Base for a winding machine's stations, slides and guard, on a 1250 x 800 cabinet. Datum: centre line (x), cabinet front (y); mm.

- Frame pads, M10: x±120/±595, y30/770.
- Station beam, M10: x0/±235/±488, y42/246; dowels 8: x±488, y70.
- Spindle housings 62, passing through: x±117.5/±352.5, y185.
- Slide rails, M5 at 60: x−95/205, y393–633; pins 6: x−108, y363/663.
- Slide stops, M10: x142/172, y348/678.
- Moving through: nut housing x49–101, y404–498; cables x−313/−337, y478–548.
- From below: screw supports M6 x40/110, y372 and x37/113, y540/594; motor M8 x±120, y298/408; tensioners M6 x±223/±247, y285; earth M5 x500, y230.
- Guard, M6: x±557, y20; x±605, y120/680; x±175/±520, y780.
- Air bar, M5: x−225/350, y327.
- Bushes 40: −540/85, 540/85, 540/310; gland M25: −320/662.
- Front edge, M6: x−545/−525/−481/−357/−175/−155/205/225/575/595.
- Stroke reaction 1050 N on the rails. Clippings. 30 a year.

Everything that must stay aligned stands on this piece, so I make it one steel plate, 1244 x 794 x 30, just inside the cabinet's outline. It is stress-relieved and then milled on both faces. Rail seats and dowel holes are cut in one setting.

Only the front and rear pads carry it, 740 mm apart. A strip 240 wide under 1050 N at mid-span sags 1050 x 740³ / (48 x 210,000 x 540,000), about 0.08 mm before its openings are counted. At 20 thick it would be 0.26 mm. The 30 mm also leave room for blind threads from below, which keep clippings out.

The spindle ways are 66 wide, 2 clear all round, because the housings are located elsewhere. The nut's window is 62 x 104 and leaves 5 round its sweep. The cables get 64 x 104 with rounded corners.

The M10 heads at the pads are sunk 12 deep. Four M12 threads take eye bolts, as the plate weighs about 225 kg. They go right through and have to be plugged against clippings afterwards.

The model, in CadQuery:

```python
"""Bed plate."""

import math
import cadquery as cq

UP = (0, 0, 1)
DOWN = (0, 0, -1)
RIGHT = (1, 0, 0)
FRONT = (0, -1, 0)
SIDES = (-1, 1)


def pair(half, middle=0):
    return (middle - half, middle + half)


def row(count, pitch, middle=0):
    return [middle + (k - (count - 1) / 2) * pitch for k in range(count)]


def grid(xs, ys, zs):
    many = lambda v: v if isinstance(v, (tuple, list)) else [v]
    return [(x, y, z) for x in many(xs) for y in many(ys) for z in many(zs)]


def moved(points, x=0, y=0, z=0):
    return [(p[0] + x, p[1] + y, p[2] + z) for p in points]


PITCH = {3: 0.5, 4: 0.7, 5: 0.8, 6: 1, 8: 1.25, 10: 1.5, 12: 1.75, 16: 2}
CORE = {3: 2.5, 4: 3.3, 5: 4.2, 6: 5, 8: 6.8, 10: 8.5, 12: 10.2, 16: 14}
CLEARANCE = {3: 3.4, 4: 4.5, 5: 5.5, 6: 6.6, 8: 9, 10: 11, 12: 13.5}
COUNTERBORE = {3: 6.5, 4: 8, 5: 10, 6: 11, 8: 15, 10: 18, 12: 20}
PRESS = 0.02
DRILL_POINT = 140
WIDTH, DEPTH = 1250, 800
TUBE = 60
LEG_X, LEG_YS = (WIDTH - TUBE) / 2, (TUBE / 2, DEPTH - TUBE / 2)
PAD_XS = (-LEG_X, -120, 120, LEG_X)
BED_EARTH_AT = (500, 230)
BED_T, BED_INSET = 30, 3
APRON_ARM_XS = (-560, -190, 190, 560)
APRON_ARM_SCREWS = (15, 35)
EYE_BOLTS = grid(pair(470), (300, 690), 0)
TABLE_STOP_AT, TABLE_START_AT = (-398, -62), (-440, -72)
BUTTON_COVER = (96, 100, 42)
BUTTON_COVER_X = (TABLE_STOP_AT[0] + TABLE_START_AT[0]) / 2
BUTTON_COVER_SCREWS = pair(BUTTON_COVER[0] / 2 + 14)
STATION_PITCH, STATION_Y = 235, 185
STATION_XS = row(4, STATION_PITCH)
RISER_XS, RISER_SCREW_YS = (-488, -STATION_PITCH, 0, STATION_PITCH, 488), (42, 246)
BEAM_DOWEL = (8, 70)
BEAM_DOWEL_Y = 70
HOUSING_D = 62
INDEX_TEETH = 36
INDEX_SPAN = 205
INDEX_MOTOR_Y = STATION_Y + math.sqrt(INDEX_SPAN**2 - (STATION_PITCH / 2) ** 2)
INDEX_PILLARS = (pair(120), pair(55))
INDEX_BELT_T = 1.7
TAKE_UP_D = 32
TAKE_UP_DIP = 24
TAKE_UP_SCREWS = (pair(12), 78)
AIR_BAR_XS = (-325, 450)
AIR_BAR_Y = 310
AIR_BAR_T = 20
BUSH_D, BUSHES_AT, LOOM_AT = 40, [(-540, 85, 0), (540, 85, 0), (540, AIR_BAR_Y, 0)], (-320, 662, 0)
RAIL_W = 20
RAIL_PITCH = 60
DATUM_PIN = (6, 12)
DATUM_PINS_ALONG = pair(150)
HEAD_X = 80
X_RANGE = (-85, 35)
Y_RANGE = (-55, 15)
STAGE_X = HEAD_X + sum(X_RANGE) / 2
STAGE_Y = 533
Y_RAIL_XS = pair(150)
Y_RAIL_L = 310
Y_RAIL_Y = STAGE_Y + sum(Y_RANGE) / 2
SADDLE_D, SLIDE_BUFFER, SLIDE_STOP = 210, (40, 12, 16), (54, 26, 60)  # a buffer's diameter, height and stud; a stop's width, depth and height
SLIDE_STOP_SCREWS = grid(pair(15), -SLIDE_BUFFER[1] - SLIDE_STOP[1] / 2, 0)
Y_STOP_X = 157
Y_DATUM_PINS = moved(grid(Y_RAIL_XS[0] - (RAIL_W + DATUM_PIN[0]) / 2, DATUM_PINS_ALONG, 0), STAGE_X, Y_RAIL_Y)
NUT_HOUSING = (52, 40)
MOTOR_FACE = 88
BRACKET_SCREWS = (pair(38), (22, 76))
TAIL_T = 20
TAIL_SCREWS = pair(35)
X_SHOULDER = -160
Y_SCREW_L = 136
Y_SHOULDER = 518
Y_SCREW_X = 75
Y_NUT_Y = 483
Y_NUT_NECK = 24
PROFILE = 40
HALF = PROFILE / 2
POST_X = WIDTH / 2 - HALF
POST_YS = (HALF, DEPTH - HALF)
SPAN_X = WIDTH - 2 * PROFILE
SIDE_SILL_SCREWS = pair(280)
REAR_SILL_SCREWS = (-520, -175, 175, 520)
GUSSET_HOLE = 28


def plate(xs, ys, radius):
    """A block as thick as the bed, its top at z = 0 and its upright edges rounded."""
    return (
        cq.Workplane("XY")
        .center(sum(xs) / 2, sum(ys) / 2)
        .rect(xs[1] - xs[0], ys[1] - ys[0])
        .extrude(-BED_T)
        .edges("|Z")
        .fillet(radius)
    )


def tap(body, size, points, depth, out=UP):
    """Blind tapped holes, drilled three pitches deeper; out points away from the face."""
    thread, core = size / 2, CORE[size] / 2
    drilled = depth + 3 * PITCH[size]
    tip = drilled + core / math.tan(math.radians(DRILL_POINT / 2))
    tool = (
        cq.Workplane("XZ")
        .polyline([(0, 0), (thread, 0), (thread, -depth), (core, -depth), (core, -drilled), (0, -tip)])
        .close()
        .revolve(360, (0, 0, 0), (0, 1, 0))
        .val()
    )
    holes = [tool.moved(cq.Location(cq.Plane(p, RIGHT, out))) for p in points]
    return body.cut(cq.Workplane("XY").newObject(holes))


def rail_holes(length):
    return row(int((length - 20) // RAIL_PITCH) + 1, RAIL_PITCH)


SILL_HOLES = grid(pair(POST_X), [DEPTH / 2 + y for y in SIDE_SILL_SCREWS], 0) + grid(REAR_SILL_SCREWS, POST_YS[1], 0)
GUSSET_HOLES = grid(pair(SPAN_X / 2 - GUSSET_HOLE), HALF, 0)
Y_TAIL_HOLES = moved(grid(TAIL_SCREWS, -Y_SCREW_L - TAIL_T / 2, -BED_T), Y_SCREW_X, Y_SHOULDER)
Y_STOP_HOLES = [
    (Y_STOP_X - side * x, STAGE_Y + side * (SADDLE_D / 2 - y) + end, 0)
    for side, end in zip(SIDES, Y_RANGE)
    for x, y, _ in SLIDE_STOP_SCREWS
]  # on the bed
SPINDLE_WAY_D, GLAND_THREAD = HOUSING_D + 4, (25, 1.5)
Y_NUT_WAY = (pair(NUT_HOUSING[0] / 2 + 5, Y_SCREW_X), (Y_NUT_Y - Y_NUT_NECK + Y_RANGE[0] - 5, Y_NUT_Y + Y_RANGE[1] + 5))
X_CABLE_WAY = (pair(32, X_SHOULDER - MOTOR_FACE - 77), (STAGE_Y + Y_RANGE[0] - 17, STAGE_Y + Y_RANGE[1] + 17))


def pulley_radius(pitch, teeth):
    return (pitch * teeth / math.pi - {5: 1.14, 8: 1.37}[pitch]) / 2


INDEX_R = pulley_radius(5, INDEX_TEETH)
TAKE_UP_R = TAKE_UP_D / 2 + INDEX_BELT_T
TAKE_UP_Y = INDEX_R + TAKE_UP_R - TAKE_UP_DIP
TAKE_UPS_AT = [(x, STATION_Y + TAKE_UP_Y) for x in pair(STATION_PITCH / 2 * 2)]
BEAM_DOWELS = grid(pair(RISER_XS[-1]), BEAM_DOWEL_Y, 0)
AIR_BAR_HOLES = grid((AIR_BAR_XS[0] + 100, AIR_BAR_XS[1] - 100), AIR_BAR_T / 2 + 7, 0)

bed = plate(pair(WIDTH / 2 - BED_INSET), (BED_INSET, DEPTH - BED_INSET), 3)
bed = bed.cut(plate(*Y_NUT_WAY, 9)).cut(plate(*X_CABLE_WAY, 15))

# Holes through the bed
bed = (
    cq.Workplane("XY")
    .newObject([bed.val()])
    .pushPoints(grid(STATION_XS, STATION_Y, 0))
    .hole(SPINDLE_WAY_D)
    .pushPoints(grid(PAD_XS, LEG_YS, 0))
    .cboreHole(CLEARANCE[10], COUNTERBORE[10], 12)
    .pushPoints(grid(RISER_XS, RISER_SCREW_YS, 0) + Y_STOP_HOLES)
    .hole(10)
    .pushPoints(EYE_BOLTS)
    .hole(12)
    .pushPoints([LOOM_AT])
    .hole(GLAND_THREAD[0])
    .pushPoints(BUSHES_AT)
    .hole(BUSH_D)
    .pushPoints(BEAM_DOWELS)
    .hole(BEAM_DOWEL[0] - PRESS)
    .pushPoints(Y_DATUM_PINS)
    .hole(DATUM_PIN[0] - PRESS)
)

# Tapped holes in the top
bed = tap(bed, 5, moved(grid(Y_RAIL_XS, rail_holes(Y_RAIL_L), 0), STAGE_X, Y_RAIL_Y), 13)
bed = tap(bed, 5, moved(AIR_BAR_HOLES, y=AIR_BAR_Y), 13)
bed = tap(bed, 6, GUSSET_HOLES + SILL_HOLES, 14)

# Tapped holes in the underside
bed = tap(bed, 6, moved(grid(*BRACKET_SCREWS, -BED_T), Y_SCREW_X, Y_SHOULDER) + Y_TAIL_HOLES, 12, DOWN)
bed = tap(bed, 5, [(*BED_EARTH_AT, -BED_T)], 10, DOWN)
bed = tap(bed, 8, moved(grid(*INDEX_PILLARS, -BED_T), y=INDEX_MOTOR_Y), 18, DOWN)
bed = tap(bed, 6, [p for place in TAKE_UPS_AT for p in moved(grid(*TAKE_UP_SCREWS, -BED_T), *place)], 14, DOWN)

# Tapped holes in the front edge
bed = tap(bed, 6, [(x + dx, BED_INSET, -BED_T / 2) for x in APRON_ARM_XS for dx in APRON_ARM_SCREWS], 12, FRONT)
bed = tap(bed, 6, moved(grid(BUTTON_COVER_SCREWS, BED_INSET, -BED_T / 2), BUTTON_COVER_X), 12, FRONT)

result = bed
```
